Background: a robotic mower of 11.3 kg drives and steers with its two rear wheels, on lawns with slopes of up to 20°, often wet. This is the tread of one wheel; 20,000 are needed a year.

- The axle is 100 mm above the ground, and the mower's speed is worked out for that.
- The rim is PP-GF30, 38 mm wide. It is 176 mm across in the middle and falls away by 1° to both edges.
- Drive torque peaks at 6 N·m, forward and backward.
- In the worst case the whole weight, 111 N, rests on one wheel.
- It must grip in wet grass without cutting up the turf, and roll smoothly over paving.
- It must not creep round the rim or come off sideways when the mower turns on the spot.

Creep is ruled out by moulding the tread straight onto the rim. A TPE that bonds to polypropylene needs no glue, and 6 N·m is only 68 N at the rim, spread over about 21,000 mm² of joint.

The base layer is 6 mm thick and follows the rim's crown. Lugs 6 mm high bring the diameter to 200 mm for the 100 mm axle height. They are about 10 mm wide at the root and 6 mm at the tip, so they press into the grass but don't fold under the drive.

There are two rows of 24 lugs, half a pitch apart. A new lug meets the ground every 13 mm of travel, which keeps the wheel smooth on paving.

The mould parts in the middle, between the rows. Each lug therefore starts there and narrows by 1° toward its edge, so that both halves draw off sideways.

CAD program (CadQuery, mm):

```python
"""Tyre."""

import math
import cadquery as cq

DRAFT = 1
WHEEL_D = 200
TREAD = (24, 62)
WHEEL_MID = sum(TREAD) / 2
RIM_D = 176
TYRE_T = 6
LUGS = 24


def slope(degrees):
    return math.tan(math.radians(degrees))


def wheel_form(grow):
    """The rim's crowned outside, grown all round."""
    (inner, outer), r = TREAD, RIM_D / 2 + grow
    lean = (outer - inner) / 2 * slope(DRAFT)
    profile = [(0, inner), (r - lean, inner), (r, WHEEL_MID), (r - lean, outer), (0, outer)]
    return cq.Workplane("XZ").polyline(profile).close().revolve(360, (0, 0, 0), (0, 1, 0))


width = TREAD[1] - TREAD[0]

# a drafted lug, full size at the middle of the tread and a little too long
lug = (
    cq.Workplane("XY")
    .polyline([(-4, -5.5), (4, -3), (4, 3), (-4, 5.5)])
    .close()
    .extrude(width / 2 + 1, taper=DRAFT)
    .val()
)

tyre = wheel_form(TYRE_T)
for k, edge in enumerate(TREAD):  # two rows of lugs, half a pitch apart
    middle = cq.Plane(origin=(0, 0, WHEEL_MID), xDir=(1, 0, 0), normal=(0, 0, edge - WHEEL_MID))
    row = (
        cq.Workplane(middle)
        .polarArray(WHEEL_D / 2 - 4, k * 180 / LUGS, 360, LUGS)
        .eachpoint(lambda loc: lug.moved(loc), useLocalCoordinates=True)
    )
    tyre = tyre.union(row)

# trim the lugs to the wheel's diameter and width
tyre = tyre.intersect(cq.Workplane("XY", origin=(0, 0, TREAD[0])).circle(WHEEL_D / 2).extrude(width))
tyre = tyre.cut(wheel_form(0))

result = tyre
```
